- Holds a small add-on sensor upright on the frame of a field robot.
- Datum: the top face of a frame rail, midway between two M4 rivet nuts that are 44 mm apart along the rail.
- The rail's top is 70 mm wide, with the nuts on its centreline.
- Another rail runs above, its underside 210 mm up.
- Sensors bolt on with M6 screws in pairs 18 mm apart, at 60, 100 or 140 mm above the rail.
- Load: 0.5 kg at the highest position, shaken at 5 g, so 25 N sideways.
- Sun, rain and mud.
- One per machine, ten a year.

An L of folded sheet gives a foot for the rail and a flat face for the sensor in one piece. It is 3 mm S235, laser-cut, folded once with a 3 mm inside radius, tumbled and powder coated black.

The upright is 178 mm high, which leaves 32 mm under the upper rail to lift the stand in and out. It stands 20 mm from the screw line, so a driver reaches the two 4.5 mm foot holes and the whole stand stays over the rail.

The stem is 44 mm wide. Shaking gives 25 N × 0.14 m = 3.5 N m at the bend, and over a section modulus of 44 × 3² / 6 = 66 mm³ that is 53 MPa. Six 7 mm holes in three rows take the sensor's screws. The foot is 68 mm wide, which leaves 12 mm from each screw to the edge. A crossbar 140 mm wide and 16 mm high tops the stem.

The model, in OpenSCAD:

```openscad
// Sensor stand.

$fn = 96;
eps = 0.01;

M4_CLEAR = 4.5;  // ISO 273 medium
STAND_T = 3;
STAND_H = 178;
STAND_SCREWS = [-22, 22];
STAND_X0 = -14;  // free edge of the foot
STAND_X1 = 20;   // middle of the upright sheet

half = [
    [34, -1], [34, 18], [22, 18],
    [22, STAND_H - 16], [70, STAND_H - 16], [70, STAND_H + 1]
];

function arc(c, r, from, to, steps = 24) =
    [for (i = [0:steps])
        let (a = from + (to - from) * i / steps)
        c + r * [cos(a), sin(a)]];

// Sheet folded to a profile in x and z, from -width / 2 to width / 2; the radius is inside.
module folded(t, radius, width) {
    outer = radius + t;
    centre = [STAND_X1 + t / 2 - outer, outer];
    rotate([90, 0, 0])
        linear_extrude(width, center = true)
            polygon(concat(
                [[STAND_X0, 0]],
                arc(centre, outer, -90, 0),
                [[STAND_X1 + t / 2, STAND_H], [STAND_X1 - t / 2, STAND_H]],
                arc(centre, radius, 0, -90),
                [[STAND_X0, t]]
            ));
}

module outline() {
    polygon(concat(
        half,
        [for (i = [len(half) - 1:-1:0]) [-half[i].x, half[i].y]]
    ));
}

difference() {
    intersection() {
        folded(STAND_T, STAND_T, 140);
        rotate([90, 0, 90])
            linear_extrude(60, center = true)
                outline();
    }

    for (y = [-9, 9], z = [60:40:140])
        translate([0, y, z])
            rotate([0, 90, 0])
                cylinder(d = 7, h = 30);

    for (y = STAND_SCREWS)
        translate([0, y, -eps])
            cylinder(d = M4_CLEAR, h = STAND_T + 2 * eps);
}
```
